Fitters reach the plugs and earth screw in the robot's base through an opening in the top of its connector box. Please design the closure.

From the opening's centre, x across and y to the rear: the opening is 192 × 74 mm with 10 mm corners. Four M5 threads lie at x = ±110, y = −47 and +46. A rubber gasket, 1 mm thick and squeezed to 0.8 mm, goes underneath. The machined top ends at x = ±121 and y = +59. Toward the front, two lifting eyes need clear 32 mm circles at x = ±104, y = −73.

Spatter and grinding dust fall on it, and it comes off only for service. 500 per year.

A flat plate does this job; folded edges would only get in the way of the lifting eyes. It is laser-cut from 3 mm S235, which shrugs off spatter, and powder coated.

The plate measures 238 × 111 mm. It covers the gasket by 23 mm at each end of the opening and by 18 to 19 mm along its sides. The front edge stops at y = −56, 1 mm short of the circles for the lifting eyes.

The screws sit outside the opening, so their six 5.5 mm holes do not pierce the sealed area. Four match the brief's threads, which are 220 mm apart along the plate. Over that span 3 mm is too slack to seal. Even soft cellular rubber pushes back with about 0.05 MPa, which on the 37 mm of gasket along the two long sides makes 1.9 N per mm of length. That would bow the plate by about 1 mm, while the gasket has only 0.2 mm of squeeze, so dust could creep in midway. The plate therefore has two more holes at x = 0, y = −47 and +46, which halve the span and bring the bow down to about 0.03 mm. The base's designer is asked for two more M5 threads there, 10 mm deep, and the gasket's designer for two 5.5 mm holes to match and for soft cellular rubber, without which the plate would still bow too far. The corners have a 6 mm radius, for hands and for the coating.

The model, in build123d:

```python
"""Base lid. The origin is on the robot's upright axis, at the underside of its base; the opening's centre lies at (0, 259, 146)."""

import math
from collections import namedtuple
from build123d import *

PITCH = {3: 0.5, 4: 0.7, 5: 0.8, 6: 1, 8: 1.25, 10: 1.5, 12: 1.75, 16: 2, 32: 1.5, 50: 3}
TAP_DRILL = {3: 2.5, 4: 3.3, 5: 4.2, 6: 5, 8: 6.8, 10: 8.5, 12: 10.2, 16: 14, 32: 30.5}
CLEAR = {3: 3.4, 4: 4.5, 5: 5.5, 6: 6.6, 8: 9, 10: 11, 12: 13.5, 16: 18}
LEAD_IN = 0.5
X, Y, Z = Vector(1, 0, 0), Vector(0, 1, 0), Vector(0, 0, 1)
CUT = Mode.SUBTRACT


def at(point, out=Z, x=None):
    """A place at point whose z axis points along out."""
    return Location(Plane(point, x or (Y if abs(out.X) > 0.9 else X), out))


def rim(points):
    """Edges of a closed outline through (u, v) or (u, v, corner radius)."""
    corners = []
    for before, here, after in zip(points[-1:] + points[:-1], points, points[1:] + points[:1]):
        p = Vector(*here[:2])
        if len(here) == 2:
            corners.append([p])
            continue
        u, v = (Vector(*before[:2]) - p).normalized(), (Vector(*after[:2]) - p).normalized()
        half, r = math.acos(u.dot(v)) / 2, here[2]
        corners.append([p + u * (r / math.tan(half)), p + (u + v).normalized() * (r / math.sin(half) - r), p + v * (r / math.tan(half))])
    edges = []
    for corner, following in zip(corners, corners[1:] + corners[:1]):
        if len(corner) == 3:
            edges.append(Edge.make_three_point_arc(*corner))
        if (corner[-1] - following[0]).length > 1e-6:
            edges.append(Edge.make_line(corner[-1], following[0]))
    return edges


def outline(points, plane=Plane.XY):
    """A sketch through those points that faces the way of its plane."""
    points = list(points)
    if sum(a[0] * b[1] - a[1] * b[0] for a, b in zip(points, points[1:] + points[:1])) < 0:
        points.reverse()
    return plane * Face(Wire(rim(points)))


def oblong(u0, u1, v0, v1, radius=0):
    return [(u, v, radius) if radius else (u, v) for u, v in ((u0, v0), (u1, v0), (u1, v1), (u0, v1))]


def turned(profile, place=Location()):
    """A profile of (radius, z) revolved about the z axis of place."""
    return place * Solid.revolve(outline(profile, Plane.XZ), 360, Axis.Z)


def rod(d, z0, z1, place=Location(), bore=0):
    return turned(oblong(bore / 2, d / 2, z0, z1), place)


def prism(points, z0, z1, place=Location()):
    return place * Solid.extrude(outline(points, Plane.XY.offset(z0)), Z * (z1 - z0))


Cut = namedtuple("Cut", "kind size depth out spots through", defaults=(False,))


def drilled(d, depth, out, spots):
    return Cut("drill", d, depth, out, spots, True)


def tapped(m, depth, out, spots, through=False):
    return Cut("tap", m, depth, out, spots, through)


def passing(cut, thickness):
    """Clearance holes, through a piece of that thickness, for the screws of a tapped feature."""
    return drilled(CLEAR[cut.size], thickness, cut.out, [Vector(p) + cut.out * thickness for p in cut.spots])


def drill_of(cut):
    """Diameter and full depth of the drill that goes before a tap or reamer."""
    if cut.kind == "tap":
        return TAP_DRILL[cut.size], cut.depth + 3 * PITCH[cut.size]
    return cut.size - 0.2, cut.depth + 2


FACE_CORNER, DRILL_POINT = 10, 140


def cutter(cut):
    size, deep = cut.size, cut.depth
    if cut.kind == "face":
        return prism(oblong(-size[0] / 2, size[0] / 2, -size[1] / 2, size[1] / 2, FACE_CORNER), 0, deep) if isinstance(size, tuple) else rod(size, 0, deep)
    if cut.kind == "spigot":
        return rod(size[0], 0, deep, bore=size[1])
    r = size / 2
    if cut.kind == "bore":
        return turned([(0, 0), (r + LEAD_IN, 0), (r, -LEAD_IN), (r, -deep), (0, -deep)])
    if cut.kind in ("sink", "back") or cut.through:
        return rod(size, -deep, 0)
    core, full = drill_of(cut)
    return turned([(0, 0), (r, 0), (r, -deep), (core / 2, -deep), (core / 2, -full), (0, -full - core / 2 / math.tan(math.radians(DRILL_POINT / 2)))])


def machine(*cuts):
    """Takes the features off the part that is being built."""
    for kinds in (("face", "spigot"), ("bore", "sink", "back"), ("drill", "tap", "ream")):
        if tools := [at(p, cut.out) * cutter(cut) for cut in cuts if cut.kind in kinds for p in cut.spots]:
            add(tools, mode=CUT)


Plate = namedtuple("Plate", "points thickness cuts plane", defaults=(Plane.XY,))
BOX_TOP = 146
GASKET_SET = 0.8
LID_THREADS = tapped(5, 10, Z, [(x, y, BOX_TOP) for x in (-110, 0, 110) for y in (212, 305)])  # the middle pair keeps the lid from bowing off its gasket
LID_RIM = oblong(-119, 119, 203, 314, 6)
LID = Plate(LID_RIM, 3, [passing(LID_THREADS, GASKET_SET + 3)], Plane.XY.offset(BOX_TOP + GASKET_SET))
plate = LID

with BuildPart() as part:
    extrude(outline(plate.points, plate.plane), plate.thickness)
    machine(*plate.cuts)

result = part.part
```
